A ladle for molten aluminium hangs on a shaft at the foot of a hollow steel column. This cap carries the shaft where it leaves the column toward the ladle. Radiant heat and splash reach it, so no grease can be used.

From the column's middle plane, along the shaft:
- The column's side is flat at 29.5 mm, with a 4.5 mm wall and a 60 mm bore. Four M5 threads stand at ±27 by ±27 mm about the shaft. The column's end is rounded at 44 mm radius about the same axis, and a 2 mm sheet welded round it brings it to 46 mm.
- A chain wheel's hub, 37 mm across, ends at 21.7 mm. The ladle's hub, 44 mm across, begins at 39 mm. Both turn with the shaft.
- The shaft is 20 mm. It runs in a bought bronze bush, 26 mm outside and 16 mm long.
- Load across the shaft: 2.6 kN at the drive's peak, mostly along the column.

One for each machine, 60 a year.

The bush decides the material. Aluminium grows more than bronze when hot and would let the bush go. Steel grows less and grips it harder. I use C45, turned in two chuckings, with the bush's seat ground and the surface blackened.

The cap fills the space between the two hubs, from 22 to 38 mm. The 26 mm bore runs right through those 16 mm, so the bush is as long as the cap. Should it loosen all the same, the hubs stand 0.3 and 1 mm away and keep it in.

A 59.9 mm spigot sits in the column's bore and takes the load, so the screws needn't. Over the 4.5 mm wall, 2.6 kN is about 10 MPa. In the bush the pressure is 2600 / (20 × 16) = 8 MPa.

The flange is 92 mm across and 8.5 mm thick, and follows the column's rounded end. Its four 5.5 mm holes leave 5 mm of metal to the rim.

The model, in build123d:

```python
"""Open cap."""

import math
from collections import namedtuple
from build123d import *

LEAD = 0.6  # lead-in chamfer of bores, spigots and shaft ends
WIDE_SLIP = 0.1
PITCH = {3: 0.5, 4: 0.7, 5: 0.8, 6: 1, 8: 1.25, 10: 1.5, 12: 1.75, 16: 2, 20: 2.5}
TAP_DRILL = {3: 2.5, 4: 3.3, 5: 4.2, 6: 5, 8: 6.8, 10: 8.5, 12: 10.2, 16: 14, 20: 17.5}
FINE_PITCH = {8: 1, 12: 1.5}  # of fine threads; this cap has none
CLEAR = {3: 3.4, 4: 4.5, 5: 5.5, 6: 6.6, 8: 9, 10: 11, 12: 13.5, 16: 17.5, 20: 22}
SINK = {3: 6.5, 4: 8, 5: 10, 6: 11, 8: 15, 10: 18, 12: 20, 16: 26, 20: 33}
DRILL_POINT = 140
Seat = namedtuple("Seat", "at d depth core lift lead", defaults=(0, 0, 0, 0))  # a round face or bore; core: the hole that is there already
Pocket = namedtuple("Pocket", "at w h r depth lift rim", defaults=(0, 0, 0))  # a flat or recess with round corners; rim: only so wide a band holds metal
Bevel = namedtuple("Bevel", "at w h r")  # a chamfer like a lead-in, round the rim of a machined flange or pad
Holes = namedtuple("Holes", "at points d depth kind sink lift port", defaults=("drill", None, 0, 0))  # kind: drill, blind, tap, tap through or ream; port: a fine thread, drilled on through so much wall


def face(normal, x=0.0, y=0.0, z=0.0):
    way = {"+X": (1, 0, 0), "-X": (-1, 0, 0), "+Y": (0, 1, 0), "-Y": (0, -1, 0), "+Z": (0, 0, 1), "-Z": (0, 0, -1)}[normal]
    return Plane((x, y, z), (0, 1, 0) if "X" in normal else (1, 0, 0), way)


def grid(dx, dy):
    return [(i * dx / 2, j * dy / 2) for i in (-1, 1) for j in (-1, 1)]


def bolted(at, points, m, depth, sunk=None, lift=0):
    """Clearance holes for M screws, counterbored if sunk."""
    return Holes(at, points, CLEAR[m], depth, "drill", (SINK[m], sunk) if sunk else None, lift)


def thread_pitch(holes):
    return (FINE_PITCH if holes.port else PITCH).get(holes.d, 0)


def tap_drill(holes):
    return holes.d - FINE_PITCH[holes.d] if holes.port else TAP_DRILL[holes.d]


def drilled_depth(holes):
    """A blind thread is drilled three pitches deeper; a through hole's drill breaks clear."""
    return max(holes.depth + {"tap": 3 * thread_pitch(holes), "tap through": 0.5, "ream": 1}.get(holes.kind, 0), holes.port + 0.5)


def spun(profile):
    """A solid about Z from a closed (radius, z) profile."""
    return Solid.revolve(Face(Wire.make_polygon([(r, 0, z) for r, z in profile])), 360, Axis.Z)


def oblong(w, h, r):
    """A rectangle with round corners; a slot or a circle if they meet."""
    with BuildSketch() as sketch:
        if w == h == 2 * r:
            Circle(r)
        elif 2 * r >= min(w, h):
            SlotOverall(max(w, h), min(w, h), rotation=90 * (h > w))
        else:
            RectangleRounded(w, h, r)
    return sketch.face()


def cutters(cuts):
    """What the tools take away, as solids."""
    solids = []
    for cut in cuts:
        if isinstance(cut, Seat):
            r, c = cut.d / 2, cut.lead
            mouth = [(r, -c), (r + c, 0), (r + c, cut.lift + 0.01)] if c else [(r, cut.lift + 0.01)]
            solids.append(cut.at.location * spun([(0, -cut.depth), (r, -cut.depth), *mouth, (0, cut.lift + 0.01)]))
        elif isinstance(cut, Pocket):
            solids.append(cut.at.location * Pos(0, 0, -cut.depth) * Solid.extrude(oblong(cut.w, cut.h, cut.r), (0, 0, cut.depth + cut.lift + 0.01)))
        elif isinstance(cut, Bevel):
            rim = lambda grow, z: Pos(0, 0, z) * oblong(cut.w + 2 * grow, cut.h + 2 * grow, cut.r + grow)
            solids.append(cut.at.location * (Solid.extrude(rim(0.8, -LEAD - 1), (0, 0, LEAD + 1.5)) - Solid.extrude_taper(rim(2, -LEAD - 2), (0, 0, LEAD + 3), 45)))
        else:
            r, top, floor = cut.d / 2, cut.lift + 0.01, -drilled_depth(cut)
            core = tap_drill(cut) / 2 if cut.kind == "tap" else r
            wall = [(core, floor), (core, -cut.depth), (r, -cut.depth)] if cut.kind == "tap" else [(r, floor)]
            mouth = [(r, -cut.sink[1]), (cut.sink[0] / 2, -cut.sink[1]), (cut.sink[0] / 2, top)] if cut.sink else [(r, top)]
            hole = spun([(0, floor - core / math.tan(math.radians(DRILL_POINT / 2))), *wall, *mouth, (0, top)])
            solids += [cut.at.location * Pos(*p) * hole for p in cut.points]
    return solids


Turned = namedtuple("Turned", "outside inside", defaults=((),))  # steps of (diameter, from z, to z), rising along Z


def stepped(steps, inward):
    """The (radius, z) line along the steps, with every outer edge chamfered."""
    line, way = [], -1 if inward else 1
    for k, (d, z0, z1) in enumerate(steps):
        before = steps[k - 1][0] if k and steps[k - 1][2] == z0 else None
        after = steps[k + 1][0] if k + 1 < len(steps) and steps[k + 1][1] == z1 else None
        line += [(d / 2 - way * LEAD, z0), (d / 2, z0 + LEAD)] if before is None or (d - before) * way > 0 else [(d / 2, z0)]
        line += [(d / 2, z1 - LEAD), (d / 2 - way * LEAD, z1)] if after is None or (d - after) * way > 0 else [(d / 2, z1)]
    return line


def bore_line(piece):
    """The inside of a turned piece from its lower end up; a blind bore ends flat."""
    low, high, line = piece.outside[0][1], piece.outside[-1][2], []
    steps = [(0, low, piece.inside[0][1] if piece.inside else high)] if not piece.inside or piece.inside[0][1] > low else []
    for step in piece.inside:
        steps += [(0, steps[-1][2], step[1]), step] if steps and steps[-1][2] < step[1] else [step]
    steps += [(0, steps[-1][2], high)] if steps[-1][2] < high else []
    for r, z in stepped(steps, True):
        r = 0 if r <= LEAD else r
        line += [(r, z)] if not line or r or line[-1][0] or z in (low, high) or any(z in s[1:] for s in piece.inside) else []
    return [p for k, p in enumerate(line) if p[0] or k in (0, len(line) - 1) or line[k - 1][0] or line[k + 1][0]]


def turned(piece):
    return spun(stepped(piece.outside, False) + bore_line(piece)[::-1])


COLUMN_D = 60
COLUMN_WALL = 5
CAP_R = 46
CAP_H = 8.5
CAP_BORE = 60
CAP_SCREWS = grid(54, 54)
COLUMN_SKIM = 0.5  # both broad sides are milled flat and parallel, square to the bores, so that the cap's bore stands in line with the shaft
SIDE_Y = COLUMN_D / 2 - COLUMN_SKIM
SIDE_WALL = COLUMN_WALL - COLUMN_SKIM
SHAFT_D = 20
OPEN_BUSH = (SHAFT_D, 26, 16)
CAP_OUT = SIDE_Y + CAP_H
CAP_STEPS = [(CAP_BORE - WIDE_SLIP, SIDE_Y - SIDE_WALL, SIDE_Y), (2 * CAP_R, SIDE_Y, CAP_OUT)]  # the spigot takes the chain's pull
OPEN_BUSH_Y = CAP_OUT - OPEN_BUSH[2]
OPEN_CAP = Turned([(36, OPEN_BUSH_Y, SIDE_Y - SIDE_WALL), *CAP_STEPS], [(OPEN_BUSH[1], OPEN_BUSH_Y, CAP_OUT)])
CAP_HOLES = bolted(face("+Z", z=CAP_OUT), CAP_SCREWS, 5, CAP_H)
piece = OPEN_CAP
cuts = [CAP_HOLES]

with BuildPart() as ring_:
    add(turned(piece))
    add(cutters(cuts), mode=Mode.SUBTRACT)

result = ring_.part
```
